This belly cover closes the electronics bay of a six-rotor farm drone against dust and spray mist; 400 are needed a year. From the body's middle in the arm plane, nose to −y, the canopy's rim at z 0 runs alike in all four quarters through (0,177) (37,174) (70,156) (104,136) (134,113) (137,92) (126,32) (125,0), with a seal 1.3 mm high below it. Canopy bosses with M3 threads end at (0,−150,10), (0,150,35), (±117,−90,21) and (±117,90,33), and a plate with its underside at z −27 takes six M3 screws 98 mm out, at 30° and every 60° on. Six round arm seals, 48.4 mm across and centred on z 0, cross the rim every 60° from +x. The main leads need 32 mm at the middle, 12 mm sockets sit at (±22,−131) and (22,131), a 12 mm light at (−22,131), and a barometer inside needs outside air.

The cover carries little load but has many fixing points at different heights, so I mould it in ABS, with 2.5 mm walls and paint against the weather. A formed sheet would need every post bonded on.

The floor lies at z −34, and the sides tuck in toward it, which lets the shell leave the mould. Twelve hollow posts rise from the floor, six to the canopy's bosses and six to the plate. They are 12 mm across at the top and widen downward by 1° a side. Each is open from below, with a pocket 7.5 mm across at its narrow end, so an M3 head and its driver reach a 2.5 mm seat near the top. This keeps the screws short even where a post ends at z 35.

Half-round seats of 48 mm take the arm seals. The floor has 12.2 mm holes for sockets and light, 32 mm for the leads, and four 2.4 mm holes that let the barometer breathe and condensation drain.

The model, in CadQuery:

```python
"""Lower shell."""

import math
import cadquery as cq

ARMS = 6
CLEAR = {3: 3.4, 4: 4.5, 5: 5.5}
SHELL = [
    (0, -177, 0, -176, 6, 0, -72), (19, -177, 19, -176, 6, 11, -71), (37, -174, 35, -173, 8, 22, -68),
    (54, -165, 51, -161, 24, 33, -64), (70, -156, 67, -151, 34, 43, -58), (87, -146, 84, -141, 38, 52, -52),
    (104, -136, 101, -131, 37, 60, -46), (121, -126, 118, -122, 30, 66, -40), (134, -113, 130, -110, 24, 72, -34),
    (137, -92, 129, -88, 27, 77, -28), (132, -62, 120, -58, 39, 82, -21), (126, -32, 112, -28, 50, 86, -11),
    (125, 0, 110, 0, 54, 89, 3), (126, 32, 113, 32, 52, 92, 26), (132, 62, 123, 62, 46, 94, 50),
    (137, 92, 130, 88, 38, 93, 70), (134, 113, 128, 108, 34, 87, 85), (121, 126, 116, 121, 36, 79, 95),
    (104, 136, 100, 130, 39, 69, 104), (87, 146, 83, 140, 40, 58, 111), (70, 156, 66, 150, 39, 47, 117),
    (54, 165, 51, 159, 36, 36, 121), (37, 174, 35, 168, 32, 24, 124), (19, 177, 18, 172, 30, 12, 126),
    (0, 177, 0, 172, 30, 0, 126)]
SHELL_WALL = 2.5
SEAM = 1.3
PAN_Z = -34
PAN_TUCK = [(-12, 0.7), (-22, 2), (-29, 5.5), (-33, 12), (PAN_Z, 19)]  # z, and how far the side is tucked in there
PAN_SPAN = (135, 115)  # a tuck of this size would reach the middle, across and along
LID_SCREWS = [(0, -150, 10), (0, 150, 35), (117, -90, 21), (117, 90, 33), (-117, -90, 21), (-117, 90, 33)]  # where boss and post meet
TOWER_D = 12
POCKET_D = 7.5
POST_DRAFT = 1
PORTS, WINDOW_AT, USB_AT = [(-22, -131), (22, -131)], (-22, 131), (22, 131)
PORT_HOLE, LEAD_HOLE = 12.2, 32  # GX12 panel hole, and the way of the main leads
BREATHER_PITCH, BREATHER_D = (100, 100), 2.4  # the barometer breathes through the belly, and condensation drains there
BOOT_HOLE = 48
BOOT_AT = [127.5, 170.5, 170.5] * 2
DECK, PLATE_T = 24, 3  # the plates' inner faces lie DECK above and below the arms
DECK_TOP = DECK + PLATE_T
SPACER_RS = (54, 98)
ARM_ANGLES = [k * 360 / ARMS for k in range(ARMS)]


def polar(r, angle):
    return r * math.cos(math.radians(angle)), r * math.sin(math.radians(angle))


OUTER_SPACERS = [polar(SPACER_RS[1], a + 30) for a in ARM_ANGLES]


def bore(d, at, along, depth):
    """What a drill takes away, from a place along a direction."""
    return cq.Solid.makeCylinder(d / 2, depth, cq.Vector(*at), cq.Vector(*along))


def cone(d, z0, z1, draft, at=(0, 0)):
    """A boss or pin of diameter d at z0, which narrows toward z1 by the draft."""
    height = z1 - z0
    return cq.Solid.makeCone(d / 2, d / 2 - height * math.tan(math.radians(draft)), height, cq.Vector(*at, z0))


def loop(half, inset=0.0):
    """A closed curve through the right half's points and their mirror images."""
    points = [cq.Vector(*p) for p in half] + [cq.Vector(-x, y, z) for x, y, z in half[-2:0:-1]]
    ways = [points[(k + 1) % len(points)] - points[k - 1] for k in range(len(points))]
    moved = [p + cq.Vector(-w.y, w.x, 0).normalized() * inset for p, w in zip(points, ways)]
    edge = cq.Edge.makeSpline(moved, periodic=True, parameters=list(range(len(moved) + 1)))
    return cq.Wire.assembleEdges([edge])


def rim(z, inset=0.0, tuck=0.0):
    return loop([(r[0] * (1 - tuck / PAN_SPAN[0]), r[1] * (1 - tuck / PAN_SPAN[1]), z) for r in SHELL], inset)


def wall_faces(outlines, ruled=False):
    """The faces of a loft without its flat ends."""
    return [f for f in cq.Solid.makeLoft(outlines, ruled).Faces() if f.geomType() != "PLANE"]


def skinned(first, second, *rest):
    """A solid with a straight wall between two outlines, and a crowned one through the others."""
    faces = [
        cq.Face.makeFromWires(first),
        *wall_faces([first, second], ruled=True),
        *wall_faces([second, *rest]),
        cq.Face.makeFromWires(rest[-1]),
    ]
    return cq.Solid.makeSolid(cq.Shell.makeShell(faces)).fix()


def pan_form(wall=0.0):
    """The lower shell's outside, or with a wall the room in it."""
    turned = (0, 0.15, 0.6, 0.92, 1)  # how far each outline faces downward
    rings = [rim(z + wall * t, wall * math.sqrt(1 - t * t), tuck) for (z, tuck), t in zip(PAN_TUCK, turned)]
    return cq.Workplane(obj=skinned(rim(-SEAM + 0.2 * wall, wall), *rings))


PAN_POSTS = [((x, y), z) for x, y, z in LID_SCREWS] + [(at, -DECK_TOP) for at in OUTER_SPACERS]  # hollow posts up to the canopy and the lower plate


def widening(d, top, z=PAN_Z - 1):
    """A post of diameter d at its top is so wide at z."""
    return d + 2 * (top - z) * math.tan(math.radians(POST_DRAFT))


def pan_room():
    room = pan_form(SHELL_WALL)
    for at, top in PAN_POSTS:
        room = room.cut(cq.Workplane(obj=cone(widening(TOWER_D, top), PAN_Z - 1, top, POST_DRAFT, at)))
    return room


def pan_openings():
    """Breathers, and the holes for ports, light, USB socket and main leads."""
    belly = cq.Workplane("XY", origin=(0, 0, PAN_Z - 1))
    depth = SHELL_WALL + 1
    return (
        belly.pushPoints([*PORTS, WINDOW_AT, USB_AT]).circle(PORT_HOLE / 2).extrude(depth)
        .union(belly.rarray(*BREATHER_PITCH, 2, 2).circle(BREATHER_D / 2).extrude(depth))
        .union(belly.circle(LEAD_HOLE / 2).extrude(depth))
    )


shell = pan_form()
for x, y, top in LID_SCREWS:
    shell = shell.union(cq.Workplane(obj=cone(widening(TOWER_D, top, -5), -5, top, POST_DRAFT, (x, y))))
shell = shell.cut(pan_room())

# boot seats
for r, a in zip(BOOT_AT, ARM_ANGLES):
    shell = shell.cut(cq.Workplane(obj=bore(BOOT_HOLE, (*polar(r - 20, a), 0), (*polar(1, a), 0), 24)))

# screw pockets and holes
for at, top in PAN_POSTS:
    shell = shell.cut(cq.Workplane(obj=cone(widening(POCKET_D, top), PAN_Z - 1, top - SHELL_WALL, POST_DRAFT, at)))
    shell = shell.cut(cq.Workplane(obj=bore(CLEAR[3], (*at, top - 4), (0, 0, 1), 4)))

result = shell.cut(pan_openings())
```
